We need the lever that turns a switch's closing shaft into a 20 mm push. Its datum is the shaft's axis, with distances along the lever's centreline.

- Shaft end: 9.9 mm round with two flats 7 mm apart, parallel to the centreline and 2.8 mm long from a shoulder. A screw with a 12 mm washer closes it.
- Pusher's pin: a 4 mm tenon at 50 mm.
- Rest stop: an 8 mm post at 32 mm, its axis 9 mm behind the centreline.
- Knee roller of the upper source, open while the lower one closes: its flange, 11 mm across, reaches 0.1 mm into the lever's plane. After the full 23° swing it stands at 41.7 mm, 9.6 mm in front of the centreline.
- The next links move 3.3 mm from the shaft's shoulder.

With dry joints the torque is 7.65 N m (an estimated 450 N at the solenoid x 17 mm), so the pin carries about 7,650 / 50 = 153 N. Yearly need: 10,000.

There is 3.3 mm between the shaft's shoulder and the next links, so the lever is a flat 3 mm blank. That is also 0.2 mm more than the flats' length, so the washer clamps the lever and not the shaft's end.

The hole follows the shaft, 10.05 mm round and 7.05 mm across its flats. Each flat bears on half its length, hardest at the end: 7,650 / (2 x 2.33) = 1.6 kN on 3.5 x 2.8 mm, or about 165 MPa on average. I therefore use 16MnCr5, case-hardened except round the riveted pin, and zinc plated.

The hub is 18 mm wide and tapers to a 10 mm arm, whose rear edge meets the rest stop. Bending is worst where the taper ends, 22 mm out: 153 N x 28 mm on a 10 x 3 section gives about 85 MPa.

A shallow scallop in the front edge passes the open source's knee roller. With a straight edge, the lever would run 0.9 mm into its flange at the end of the stroke. A scallop 1 mm deep would clear the flange by only 0.04 mm, and the 0.05 mm of play across the flats alone can shift the lever 0.3 mm there, so the two could touch. The scallop is therefore 2 mm deep: its 10 mm radius is centred 13 mm in front of the centreline. That gives 1 mm of air and leaves the arm 8 mm wide, still less stressed than where the taper ends.

CAD program (FreeCAD, mm):

```python
"""Drive lever. A scallop in its front edge passes the roller of an open knee."""

import FreeCAD as App
import Part
from FreeCAD import Vector
from math import acos, cos, degrees, radians, sin, sqrt

LINK_THICK = 3
EYE = 10
TENON = 4
JOURNAL = 10
LEVER_FLATS = 7
LEVER = 50


def polar(centre, radius, angle):
    return centre + Vector(radius * cos(radians(angle)), radius * sin(radians(angle)), 0)


ORIGIN = Vector(0, 0, 0)


def prism(edges, thick):
    """Extrudes a closed outline in XY about its middle plane."""
    face = Part.Face(Part.Wire(edges))
    face.translate(Vector(0, 0, -thick / 2))
    return face.extrude(Vector(0, 0, thick))


def disc(diameter, x, y):
    return Part.makeCylinder(diameter / 2, 2 * LINK_THICK, Vector(x, y, -LINK_THICK))


def lever(across_a, length, across_b):
    """Two round ends and their tangents."""
    b = Vector(length, 0, 0)
    spread = degrees(acos((across_a - across_b) / 2 / length))
    heel = [polar(ORIGIN, across_a / 2, t) for t in (spread, 180, -spread)]
    toe = [polar(b, across_b / 2, t) for t in (-spread, 0, spread)]
    return prism([
        Part.Arc(*heel).toShape(),
        Part.LineSegment(heel[2], toe[0]).toShape(),
        Part.Arc(*toe).toShape(),
        Part.LineSegment(toe[2], heel[0]).toShape(),
    ], LINK_THICK)


def flats(diameter, high):
    """A round section with flats."""
    r, h = diameter / 2, high / 2
    c = sqrt(r**2 - h**2)
    return prism([
        Part.Arc(Vector(c, -h, 0), Vector(r, 0, 0), Vector(c, h, 0)).toShape(),
        Part.LineSegment(Vector(c, h, 0), Vector(-c, h, 0)).toShape(),
        Part.Arc(Vector(-c, h, 0), Vector(-r, 0, 0), Vector(-c, -h, 0)).toShape(),
        Part.LineSegment(Vector(-c, -h, 0), Vector(c, -h, 0)).toShape(),
    ], 2 * LINK_THICK)


holes = [flats(JOURNAL + 0.05, LEVER_FLATS + 0.05), disc(TENON, LEVER, 0), disc(2 * EYE, LEVER - 7.5, -13)]

result = lever(18, 22, 9.9).fuse(lever(EYE, LEVER, EYE)).removeSplitter()
for hole in holes:
    result = result.cut(hole)
result = result.removeSplitter()

# The lever lies along Y, its thickness along X
result.Placement = App.Placement(ORIGIN, App.Rotation(Vector(1, 1, 1), 120))
Part.show(result)
```
